A warehouse robot's side cover, 3 mm aluminium sheet, has an opening of 111.2 × 83.2 mm in front of a hand-charging socket 30 mm across. A steel hatch, 110 × 82 × 3 mm, closes it. At the middle of the hatch's rear edge the opening runs on as a finger notch, 20 mm further and 22 mm high. Design the part behind the cover that holds the hatch flush with the outside and carries four disc magnets, 6 mm across and 3 mm thick, so that a fingertip can pull the hatch off. The robot works indoors, and 150 are needed a year.

The hatch is as thick as the cover, so a flat frame against the cover's inside face makes it flush. I laser cut it from 3 mm aluminium 5052, which the magnets ignore.

The outside is 146 × 106 mm. That leaves a band 17 mm wide at the ends and 11 mm above and below the opening for glue, so no screw shows outside. The inner window of 86 × 70 mm lets the charging plug through and supports the hatch over 12 mm at each end and 6 mm along the top and bottom.

A closed frame would block the fingertip behind the notch. I therefore cut the rear side through over a height of 28 mm, 3 mm more than the notch above and below.

The magnets sit in 6.1 mm holes near the corners, 100 × 60 mm apart. Magnet and sheet are equally thick, so the magnets lie flush and touch the hatch. The holes are loose and go right through, so the magnets are glued in; otherwise they would come off with the hatch.

CAD program (CadQuery, mm):

```python
"""Hatch frame. Open behind the finger notch, so that a fingertip hooks under the hatch"""

import cadquery as cq

HATCH = (110, 82)
FINGER_NOTCH = (20, 22)
MAGNET_SPOTS = [(u * 50, v * 30) for u in (1, -1) for v in (1, -1)]
SHEET = 3

opening = (
    cq.Workplane("XY")
    .rect(HATCH[0] - 24, HATCH[1] - 12)
    .extrude(SHEET)
    .edges("|Z")
    .fillet(6)
)

notch = (
    cq.Workplane("XY")
    .center(-HATCH[0] / 2, 0)
    .rect(HATCH[0], FINGER_NOTCH[1] + 6)
    .extrude(SHEET)
)

frame = (
    cq.Workplane("XY")
    .rect(HATCH[0] + 36, HATCH[1] + 24)
    .extrude(SHEET)
    .edges("|Z")
    .fillet(6)
    .cut(opening)
    .cut(notch)
    .faces(">Z")
    .workplane(origin=(0, 0, SHEET))
    .pushPoints(MAGNET_SPOTS)
    .hole(6.1, SHEET)
)

result = frame
```
